The nut closes an ER25 collet in a spindle for tools up to 16 mm, and pulls it out again. Zero is the spindle's front face, forward is plus.

- Spindle: internal thread M32 x 1.5 down to -10.9, bore floor at -13.4.
- Collet: 26 mm head with a 30 degree front cone, 20.2 mm across at its face. Behind the 5 mm long head is a groove 22 mm in diameter and 3.1 wide.
- With the collet open its face stands at -1.7. Closing by 1 mm takes the collet 3.6 mm deeper and the nut 4.4 mm.
- For coolant-fed tools a 21 x 4 mm sealing disc must fit in front of the collet.

A wrench applies up to 100 Nm, and must still grip at full depth. Keep within 10 mm ahead of the face. Emulsion and chips; 300 a year.

The nut sinks 4.4 mm as it tightens, so its hexagon must be able to follow it into the thread. It is 24 mm across flats with corners turned to 27.2 mm, less than the thread's core. It is 8.5 mm high, and 4.1 mm still stands out at full depth.

The thread is 8 mm long. Inside, a 30 degree seat from 25 down to 21 mm presses on the collet. Ahead of it a 21 mm bore takes the sealing disc, and a 20 mm opening passes the tool. The hexagon's thinnest wall is 1.5 mm; 100 Nm gives about 84 MPa of shear there.

At the rear a 1.1 mm thick lip is cut 1.1 mm off centre. On one side it reaches into the collet's groove and pulls; on the other it is open, so the collet tilts in.

42CrMo4 is turned, milled and nitrided, which hardens seat and thread with little distortion. The seat is then ground.

CAD program (FreeCAD, mm):

```python
"""Collet nut."""

import FreeCAD as App
import Part
from FreeCAD import Vector
from math import cos, radians, sin, tan

BREAK = 0.5  # chamfer of outer edges
NOSE = 21.5
NUT_THREAD = 32
NUT_AF = 24
NUT_CORNERS_D = 27.2
NUT_HEX_H = 8.5
NUT_BORE = 20
NUT_THREAD_L, NUT_SEAT_D, NUT_RECESS_D = 8, 25, 26.6
DISC_SEAT_D, DISC_SEAT_Z = 21, 3.5  # takes the 21 x 4 ER25 sealing disc that goes with a coolant-fed tool
LIP_D, LIP_T, LIP_OFFSET, LIP_PLAY = 25.9, 1.1, 1.1, 0.2
ER_NOSE_ANGLE = 30
COLLET_D = 26
COLLET_NOSE_L = 5
COLLET_FACE_D = COLLET_D - 2 * COLLET_NOSE_L * tan(radians(ER_NOSE_ANGLE))
COLLET_Z = NOSE - NUT_THREAD_L + LIP_T + LIP_PLAY + COLLET_NOSE_L


def nut_seat_z(d):
    """Height in the nut at which its 30 degree seat has this diameter."""
    return COLLET_Z - NOSE - (d - COLLET_FACE_D) / 2 / tan(radians(ER_NOSE_ANGLE))


def land(d, start, end, first=0, last=0):
    """A cylinder in an outline, with the chamfers at its start and its end."""
    return [(d, start, first), (d, end, last)]


def chamfered(outline):
    """The points of an outline with its chamfers worked in."""
    points = []
    for i, (d, z, *size) in enumerate(outline):
        corner = Vector(0, d / 2, z)
        if any(size):
            neighbours = outline[i - 1], outline[(i + 1) % len(outline)]
            points += [corner + (Vector(0, n[0] / 2, n[1]) - corner).normalize() * size[0] for n in neighbours]
        else:
            points.append(corner)
    return points


def half_section(outside, inside):
    """Face to revolve about z. Both outlines run the same way."""
    points = chamfered([*outside, *reversed(inside)])
    return Part.Face(Part.makePolygon(points + points[:1]))


LIP_BORE = LIP_D - 2 * LIP_OFFSET - 0.2  # as turned, before the lip is milled off centre
NUT_OUTSIDE = [*land(NUT_THREAD, -NUT_THREAD_L, 0, 0.9, BREAK), *land(NUT_CORNERS_D, 0, NUT_HEX_H, 0, BREAK)]
NUT_SEAT = [(d, nut_seat_z(d)) for d in (NUT_SEAT_D, DISC_SEAT_D)]
NUT_INSIDE = [*land(LIP_BORE, -NUT_THREAD_L, LIP_T - NUT_THREAD_L), *land(NUT_RECESS_D, LIP_T - NUT_THREAD_L, NUT_SEAT[0][1]), *NUT_SEAT,
              (DISC_SEAT_D, DISC_SEAT_Z), *land(NUT_BORE, DISC_SEAT_Z, NUT_HEX_H, 0, 0.3)]

nut = half_section(NUT_OUTSIDE, NUT_INSIDE).revolve(Vector(0, 0, 0), Vector(0, 0, 1), 360)

# the off-centre lip that pulls the collet out
nut = nut.cut(Part.makeCylinder(LIP_D / 2, LIP_T, Vector(LIP_OFFSET, 0, -NUT_THREAD_L)))

hex_r = NUT_AF / 2 / cos(radians(30))
corners = [Vector(hex_r * cos(radians(a)), hex_r * sin(radians(a)), 0) for a in range(0, 360, 60)]
hexagon = Part.Face(Part.makePolygon(corners + corners[:1])).extrude(Vector(0, 0, NUT_HEX_H))
nut = nut.cut(Part.makeCylinder(NUT_THREAD / 2, NUT_HEX_H).cut(hexagon))

result = nut
Part.show(result)
```
